An indoor robot needs a floor for its electronics, 1,000 a year, above the chassis and inside a cover ring of 210 mm radius. From its centre, x left and y back in mm, it rests on M5 pillars at (±92, −118) and (±125, 88), lets two 20 x 40 posts through at (±80, 30), and carries a lidar on four M3 screws at (±32, −135 ±32), a 172 x 116 power board centred at (0, 122), a 66 x 130 controller at (−153, 0), a 110 x 72 computer at (0, −45) and four standoffs for a tray at (±55, −180) and (±150, −108). Two screen brackets stand on it with M5 screws at (±105, −20) and (±105, 95), each pulling up to 170 N when someone pushes the screen, and cable bundles pass down through it.

Most of what stands here is light, so I take 3 mm 5052 aluminium, laser-cut, drilled and tapped in a jig. It is a disc of 200 mm radius, which leaves 10 mm to the ring for leads at the edge.

Twenty board standoffs and four for the tray are the self-clinching kind, so boards go on from above with nothing to hold below. The screen brackets' screws get clinch nuts for the same reason, and because 170 N is better taken by a steel thread than by 3 mm of aluminium. The rear pair sits only 21 mm from the pillars. The lidar's four M3 holes are tapped in the sheet.

The post openings are 21 x 41 mm, half a millimetre clear all round, so that the posts can be lowered through later. Two 40 mm grommet holes pass the cables, at (0, 28) and (−85, −66).

The model, in build123d:

```python
"""Deck."""

import math
from build123d import *

SIDES = (1, -1)  # left, right
CLEAR = {2.5: 2.9, 3: 3.4, 4: 4.5, 5: 5.5, 6: 6.6}  # clearance holes by thread
CLINCH_HOLE = {3: 4.2, 4: 5.4, 5: 6.4}  # for self-clinching nuts, by thread


def four(x, y):
    """The corners of a rectangle about the origin."""
    return [(sx * x, sy * y) for sx in SIDES for sy in SIDES]


def both(points):
    """Points on the left, and their twins on the right."""
    return [(side * p[0], *p[1:]) for side in SIDES for p in points]


DECK_T = 3
DECK_R = 200
PILLARS = both([(92, -118), (125, 88)])
DECK_GROMMETS, DECK_GROMMET_D = [(0, 28), (-85, -66)], 40
LIDAR_Y = -135
LIDAR_HOLES = four(32, 32)
DRIP_HOLES = both([(55, -180), (150, -108)])
STANDOFF_D = 4.2
POWER_HOLES = four(81, 53) + both([(81, 14), (59, -48)]) + [(0, -48), (0, 53)]
POWER_AT = (0, 122)
CONTROL_HOLES = four(28, 60) + both([(28, 0)])
CONTROL_AT = (-153, 0)
NAVIGATOR_HOLES = four(50, 31)
NAVIGATOR_AT = (0, -45)
POST_X = 80
POST_Y = 30
PROFILE = 20
FOOT_SCREWS = [(105, -20), (105, 95)]


def peg(at, way, d, length, draft=0):
    """A round pin that is d across where it starts, and widens by its draft."""
    plane = Plane(at, z_dir=way)
    if not draft:
        return Solid.make_cylinder(d / 2, length, plane)
    ends = ((d / 2, plane), (d / 2 + length * math.tan(math.radians(draft)), plane.offset(length)))
    return Solid.make_loft([Wire([Edge.make_circle(r, end, a, a + 120) for a in (0, 120, 240)]) for r, end in ends], True)


def drill(plane, points, d, depth):
    """Plain holes from the plane along its normal."""
    add([peg(plane.from_local_coords((*p, 0)), plane.z_dir, d, depth) for p in points], mode=Mode.SUBTRACT)


def shifted(points, by):
    return [(x + by[0], y + by[1]) for x, y in points]


DECK_STANDOFFS = shifted(POWER_HOLES, POWER_AT) + shifted(CONTROL_HOLES, CONTROL_AT) + shifted(NAVIGATOR_HOLES, NAVIGATOR_AT)

with BuildPart() as deck:
    with BuildSketch():
        Circle(DECK_R)
        with Locations(*both([(POST_X, POST_Y)])):
            RectangleRounded(PROFILE + 1, 2 * PROFILE + 1, 1.5, mode=Mode.SUBTRACT)
    extrude(amount=DECK_T)
    drill(Plane.XY, shifted(LIDAR_HOLES, (0, LIDAR_Y)), 3, DECK_T)
    drill(Plane.XY, DECK_STANDOFFS + DRIP_HOLES, STANDOFF_D, DECK_T)
    drill(Plane.XY, both(FOOT_SCREWS), CLINCH_HOLE[5], DECK_T)
    drill(Plane.XY, PILLARS, CLEAR[5], DECK_T)
    drill(Plane.XY, DECK_GROMMETS, DECK_GROMMET_D, DECK_T)

result = deck.part
```
